The tail of a laboratory robot needs a panel for its controls. Datum: the middle of the chassis plate's straight rear edge, top face; x to the left, y rearward, z up.

- Plate: 2.5 mm aluminium, 3.2 mm holes at (±94, -6), (-68.6, -19.5), (41, -19.5).
- Side covers start at x = ±98, the upper body at z = 25, flush at y = 3.
- Control board, 100 x 20 x 1.6 mm, centred at x = -14, z = 12; holes at (x, z) = (-59.5, 12), (-18.5, 18.8), (31, 12).
- On it: nine-pin D socket, body 6 mm deep, jack screws 25 mm apart, x = -38; reset button, x = -15; selector, x = -4; lamps at x = 8, 13, 18 (z = 15) and 5.5, 10.5, 15.5, 20.5 (z = 9), each read separately.
- Snap-in switch, cut-out 19.2 x 13 mm, x = 51.
- Sensors look rearward at x = ±80, z = 12.
- Loads: 300 N forward at z = 0; 40 N on the socket.
- 60 a year; must match silver bodywork.

Cut-outs, posts, lamp cells and stays all belong to one wall, so the panel is sintered in PA12 as one piece and painted.

The controls sit in a recess 126 mm wide and 18 mm high, with a 2 mm wall that the switch snaps into. Around the D socket the wall is thinned to 1.2 mm, so that the jack screws sit deeper and a plug goes right home. Three posts, 6 mm long, carry the board at the depth of the socket's body.

Behind the lamps a block gives each one its own cell, with a 3.3 mm hole for a light pipe, so no lamp lights its neighbour.

Two stays, 3 mm thick, run forward to screw bosses on the plate and take the push of plug and switch.

For the 300 N knock the lower lip is solid up to the plate's edge. It bears there over a height of 2 mm: spread along 50 mm, that is 3 MPa. Two windows, 24 mm wide, serve the sensors.

CAD program (CadQuery, mm):

```python
"""Rear panel, drawn in the robot's place: the origin lies on the ground at the robot's middle, and the brief's datum at (0, 131, 90). The axes run the same way."""

import math
import cadquery as cq

TAPPING_PILOT = 2.3
PLATE_Z, PLATE_THICK = 87.5, 2.5
PLATE_TOP = PLATE_Z + PLATE_THICK
PLATE_TAIL = 131
SEAM_Z = 115
SEAM_GAP = 0.5
SPLIT_X = 98
PLAN = [(0, 134), (45, 134), (85, 133.5), (108, 132), (122, 124), (128, 108), (129, 80), (131, 30), (132.5, -25), (133, -70), (132.5, -96), (129, -115), (121, -129), (110, -139), (97, -147), (78, -155.5), (42, -164.5), (0, -167.5)]
BAND = [(92, 0.8, 7, 1.5), (103, 0.6, 3.6, 0.8), (SEAM_Z - SEAM_GAP, 0, 0, 0)]
BUMPER = [(60, -9, 7, -4.5), (65, -5, 13.5, -1), (71, -2, 17.5, 2), (77, -0.5, 19, 3.2), (82, 0.4, 19.3, 3.6), (86, 0.7, 18.3, 3.6), (89, 0.8, 15.7, 3.1), (91, 0.8, 11.7, 2.3), BAND[0]]
BUMPER_ROOM = [(59, -13, 1.5, -8.5), (66, -7.2, 11, -3.2), (72, -4.2, 15, -0.3), (78, -2.8, 16.5, 0.8), (83, -2, 16.5, 1.1), (87, -1.7, 13.5, 0.9), (PLATE_TOP, -1.7, 6, 0)]
SHELF, SHELF_THICK, REVEAL = (-5, -3.5, -6.5), 2.5, (-2.2, -3, -6)  # the band's inside: where it lies on the plate, and above
ARCH_Z, SILL_Z = 88, 95
TAIL_WINDOW_X, TAIL_WINDOW_WIDE, TAIL_PAD = 80, 24, 4
PANEL_SCREW = (94, 125)
SHELL_BOSS_D = 8
SHELL_BOSS_HIGH = 11
PANEL_STAYS, STAY_THICK, STAY_INSET, PANEL_FOOT = [(-68.6, 111.5), (41, 111.5)], 3, 2.3, (17, 1.5)  # each side of the panel board; they take the push of plug and switch
PANEL_Y, PANEL_WALL, PANEL_HALF, PANEL_Z, PANEL_HIGH = 131, 2, 65, 102, 18  # rear controls
SWITCH_X, SERIAL_X, RESET_X, MODE_X, LAMP_X = 51, -38, -15, -4, [6 + 5 * k for k in range(3)] + [3.5 + 5 * k for k in range(4)]
SERIAL_CUT_OUT = (20.5, 11.4)
SERIAL_PITCH = 25
SERIAL_WALL = 1.2
SERIAL_BODY = 6
LAMPS = [(x + 2, 3 if k < 3 else -3) for k, x in enumerate(LAMP_X)]
PIPE_HOLE = 3.3
BAFFLE, BAFFLE_X, BAFFLE_GAP, LAMP_CELL = (20.4, 11.4), 13, 0.3, (3.7, 1.4)  # a block behind the panel shuts each lamp into a cell of its own
BOARD = 1.6
PANEL_BOARD_Y = PANEL_Y - PANEL_WALL - SERIAL_BODY - BOARD
PANEL_HOLES = [(-59.5, 0), (-18.5, 6.8), (31, 0)]


def plan_points():
    points = [cq.Vector(x, y) for x, y in PLAN] + [cq.Vector(-x, y) for x, y in PLAN[-2:0:-1]]
    runs = [0.0]
    for a, b in zip(points, points[1:] + points[:1]):
        runs.append(runs[-1] + (b - a).Length)
    curve = cq.Edge.makeSpline(points, periodic=True, parameters=runs)
    tangents = [curve.tangentAt(run, mode="parameter") for run in runs[:-1]]
    return points, [cq.Vector(-t.y, t.x) for t in tangents], runs


POINTS, NORMALS, RUNS = plan_points()


def outline(z, side, nose, tail):
    """The body's plan at height z, moved outward by side, nose and tail."""
    moved = [p + n * (side * n.x ** 2 + (nose if n.y < 0 else tail) * n.y ** 2) for p, n in zip(POINTS, NORMALS)]
    edge = cq.Edge.makeSpline([cq.Vector(p.x, p.y, z) for p in moved], periodic=True, parameters=RUNS)
    return cq.Wire.assembleEdges([edge])


def skin(rows):
    return cq.Solid.makeLoft([outline(*row) for row in rows])


def lower_body():
    """Sensor band and bumper all round, above the wheel arches' top."""
    faces = [face for rows in (BUMPER, BAND) for face in skin(rows).Faces() if face.geomType() != "PLANE" or abs(face.Center().z - BAND[0][0]) > 1]
    ring = cq.Workplane(obj=cq.Solid.makeSolid(cq.Shell.makeShell(faces)).fix()).cut(cq.Workplane(obj=skin(BUMPER_ROOM)))
    for z, inside in ((PLATE_TOP - 1, SHELF), (PLATE_TOP + SHELF_THICK, REVEAL)):
        face = cq.Face.makeFromWires(outline(z, *inside))
        ring = ring.cut(cq.Workplane(obj=cq.Solid.extrudeLinear(face, cq.Vector(0, 0, SEAM_Z))))
    return ring.cut(cq.Workplane().box(500, 500, ARCH_Z, centered=(True, True, False)))


def shell_bosses(points):
    # Bosses, and their holes, for the screws that come up through the carrier plate
    places = cq.Workplane(origin=(0, 0, PLATE_TOP)).pushPoints(points)
    return places.circle(SHELL_BOSS_D / 2).extrude(SHELL_BOSS_HIGH), places.circle(TAPPING_PILOT / 2).extrude(9)


def d_shape(wide, high, corner):
    """The outline of a D-sub shell, with its wide side toward -y."""
    return cq.Sketch().trapezoid(wide, high, 80).vertices().fillet(corner)


PANEL_FIXINGS = [(s * PANEL_SCREW[0], PANEL_SCREW[1]) for s in (1, -1)] + PANEL_STAYS

bosses, holes = shell_bosses(PANEL_FIXINGS)
inner, baffle = PANEL_Y - PANEL_WALL, PANEL_BOARD_Y + BOARD + BAFFLE_GAP

# the lip is solid up to the carrier plate's edge, which takes a knock from behind
lip = cq.Workplane(origin=(0, PLATE_TAIL, ARCH_Z)).box(2 * SPLIT_X, TAIL_PAD, PLATE_TOP + 0.5 - ARCH_Z, centered=(True, False, False))
panel = (
    lower_body()
    .union(lip)
    .intersect(cq.Workplane(origin=(0, 200, 0)).box(2 * SPLIT_X - SEAM_GAP, 200, 2 * SEAM_Z, centered=(True, True, False)))
    # recess for the controls
    .cut(cq.Workplane(origin=(0, PANEL_Y + 5, PANEL_Z)).box(2 * PANEL_HALF - 4, 10, PANEL_HIGH))
    .cut(cq.Workplane(origin=(0, inner - 5, PANEL_Z)).box(2 * PANEL_HALF, 10, 40))
    .union(bosses)
)

for x, y in PANEL_STAYS:
    stay = (
        cq.Workplane("YZ", origin=(x - math.copysign(STAY_INSET, x), 0, 0))
        .polyline([(y, PLATE_TOP), (inner + 1, PLATE_TOP), (inner + 1, PANEL_Z + PANEL_HIGH / 2), (y, PLATE_TOP + SHELL_BOSS_HIGH)])
        .close()
        .extrude(STAY_THICK / 2, both=True)
    )
    panel = panel.union(stay)

# a foot from stay to stay, under the panel board
(low_x, _), (high_x, _) = PANEL_STAYS
foot = cq.Workplane(origin=((low_x + high_x) / 2, inner - PANEL_FOOT[0], PLATE_TOP)).box(high_x - low_x - 2 * STAY_INSET, *PANEL_FOOT, centered=(True, False, False))

# posts for the panel board
posts = cq.Workplane("XZ", origin=(0, inner, PANEL_Z)).pushPoints(PANEL_HOLES).circle(3).extrude(inner - PANEL_BOARD_Y - BOARD)

block = (
    cq.Workplane(origin=(BAFFLE_X, baffle, PANEL_Z))
    .box(BAFFLE[0], inner - baffle, BAFFLE[1], centered=(True, False, True))
    .edges("|Y")
    .fillet(2)
)
panel = panel.union(foot).union(posts).union(block)

lamps = cq.Workplane("XZ", origin=(0, baffle, PANEL_Z)).pushPoints(LAMPS)
panel = (
    panel
    .cut(lamps.circle(PIPE_HOLE / 2).extrude(baffle - PANEL_Y))
    .cut(lamps.circle(LAMP_CELL[0] / 2).extrude(-LAMP_CELL[1]))
    .cut(holes)
    .cut(cq.Workplane("XZ", origin=(0, PANEL_BOARD_Y, PANEL_Z)).pushPoints(PANEL_HOLES).circle(0.85).extrude(-(inner + 0.5 - PANEL_BOARD_Y)))
)

controls = cq.Workplane("XZ", origin=(0, inner - 3, PANEL_Z))
serial = cq.Workplane("XZ", origin=(SERIAL_X, inner - 3, PANEL_Z))
windows = (
    cq.Workplane(origin=(0, inner - 3, SILL_Z + 2))
    .pushPoints([(TAIL_WINDOW_X, 0), (-TAIL_WINDOW_X, 0)])
    .box(TAIL_WINDOW_WIDE, 15, 30, centered=(True, False, False))
    .edges("|Y")
    .fillet(2)
)
# thinner under the jack screws, so that a plug goes right home
jack_recess = (
    cq.Workplane(origin=(SERIAL_X, inner + SERIAL_WALL, PANEL_Z))
    .box(SERIAL_PITCH + 8, PANEL_WALL, SERIAL_CUT_OUT[1] + 3, centered=(True, False, True))
    .edges("|Y")
    .fillet(2)
)
panel = (
    panel
    .cut(controls.center(SWITCH_X, 0).rect(19.4, 13).extrude(-15))
    .cut(serial.placeSketch(d_shape(*SERIAL_CUT_OUT, 3.4)).extrude(-15))
    .cut(serial.pushPoints([(-SERIAL_PITCH / 2, 0), (SERIAL_PITCH / 2, 0)]).circle(1.6).extrude(-15))
    .cut(controls.pushPoints([(RESET_X, 0)]).circle(2).extrude(-15))
    .cut(controls.pushPoints([(MODE_X, 0)]).circle(3.5).extrude(-15))
    .cut(windows)
    .cut(jack_recess)
)

result = panel
```
